A servo raises each of the drone's two legs through a pair of spur gears. This is the driven one, on the crank's shaft; it must turn exactly as far as the servo does.

The servo's gear has 23 teeth of module 1.25, pressure angle 20 degrees, on an axis 28.75 mm away, which can be off by 0.1 mm. Its teeth lie between 12.5 and 18.5 mm in front of the leg frame's face.

The shaft is 5.96 mm in diameter, stands square to that face and ends at 18.5 mm. It has a 2 mm cross hole 6.35 mm from the face. One tooth must stand at right angles to that hole, so that the gears mesh with the leg on its stop. Nothing may rub on the frame.

Torque reaches 1.6 N m when the servo stalls. The gears run open, outdoors, a few times per flight. 600 a year.

Equal travel means an equal gear: 23 teeth of module 1.25, 28.75 mm on the pitch circle. Stall torque puts 1.6 / 0.0144 = 111 N on a tooth. Over a 6 mm face that is about 45 MPa at the root, which 7075 aluminium carries with ease, so steel would only add weight. I turn the blank with its hub and hob the teeth. They are thinned by 0.12 mm, so that the pair still turns freely when the centres are slightly close.

The teeth sit 12.5 mm out from the frame, so a 12 mm hub fills that space and stops 0.2 mm short of the face. It gives the gear a long seat on the shaft and leaves 3 mm of wall for the 2 mm cross hole, drilled at right angles to a tooth's centre. A chamfer at the hub's end leads the shaft in.

The part in FreeCAD (millimetres):

```python
"""Crank gear. z = 0 is the rear face of the teeth, 12.5 mm in front of the leg frame's face; z points away from the frame."""

import math
import FreeCAD as App
import Part
from FreeCAD import Vector

LEAD_IN = 0.3
MODULE = 1.25
TEETH = 23
GEAR_W = 6
BACKLASH = 0.12
GEAR_HUB_D = 12
CRANK_SHAFT_D = 6
CROSS_PIN = (2, 12)
FRAME_IN = 15
FRAME_T = 5
SERVO_FLANGE = (54, 2.5, 27)
SERVO_NOSE = 10


def polar(r, angle):
    return Vector(r * math.cos(math.radians(angle)), r * math.sin(math.radians(angle)), 0)


FRAME_OUT = FRAME_IN + FRAME_T
SERVO_Y = -FRAME_OUT - SERVO_FLANGE[1]  # front face of the servo's flange, which lies on the leg frame's face
GEAR_Y = SERVO_Y - SERVO_NOSE
GEAR_HUB_L = -GEAR_Y - FRAME_OUT - 0.2


def cross_hole(shape, origin, direction, d, length=120):
    start = origin - direction * (length / 2)
    return shape.cut(Part.makeCylinder(d / 2, length, start, direction))


def spline(points):
    curve = Part.BSplineCurve()
    curve.interpolate(points)
    return curve.toShape()


def gear_outline():
    pitch_r = MODULE * TEETH / 2
    base_r, tip_r, root_r = pitch_r * math.cos(math.radians(20)), pitch_r + MODULE, pitch_r - 1.25 * MODULE
    involute = lambda r: math.tan(math.acos(base_r / r)) - math.acos(base_r / r)
    half = lambda r: math.degrees((math.pi * MODULE / 2 - BACKLASH) / 2 / pitch_r + involute(pitch_r) - involute(r))
    radii = [base_r + (tip_r - base_r) * f for f in (0, 0.25, 0.6, 1)]
    edges = []
    for k in range(TEETH):
        middle, step = k * 360 / TEETH, 360 / TEETH
        up, down = ([polar(r, middle + way * half(r)) for r in radii] for way in (-1, 1))
        foot_in, foot_out, next_foot = (polar(root_r, a) for a in (middle - half(base_r), middle + half(base_r), middle + step - half(base_r)))
        edges += [
            Part.LineSegment(foot_in, up[0]).toShape(),
            spline(up),
            Part.Arc(up[-1], polar(tip_r, middle), down[-1]).toShape(),
            spline(down[::-1]),
            Part.LineSegment(down[0], foot_out).toShape(),
            Part.Arc(foot_out, polar(root_r, middle + step / 2), next_foot).toShape(),
        ]
    return Part.Face(Part.Wire(edges))


gear = gear_outline().extrude(Vector(0, 0, GEAR_W))
hub_end = Vector(0, 0, -GEAR_HUB_L)
gear = gear.fuse(Part.makeCylinder(GEAR_HUB_D / 2, GEAR_HUB_L, hub_end)).removeSplitter()

gear = gear.cut(Part.makeCylinder(CRANK_SHAFT_D / 2, GEAR_HUB_L + GEAR_W + 2, hub_end - Vector(0, 0, 1)))
sink_r = CRANK_SHAFT_D / 2 + LEAD_IN
gear = gear.cut(Part.makeCone(sink_r, 0, sink_r, hub_end))

result = cross_hole(gear, Vector(0, 0, -GEAR_HUB_L / 2), Vector(0, 1, 0), CROSS_PIN[0])
Part.show(result)
```
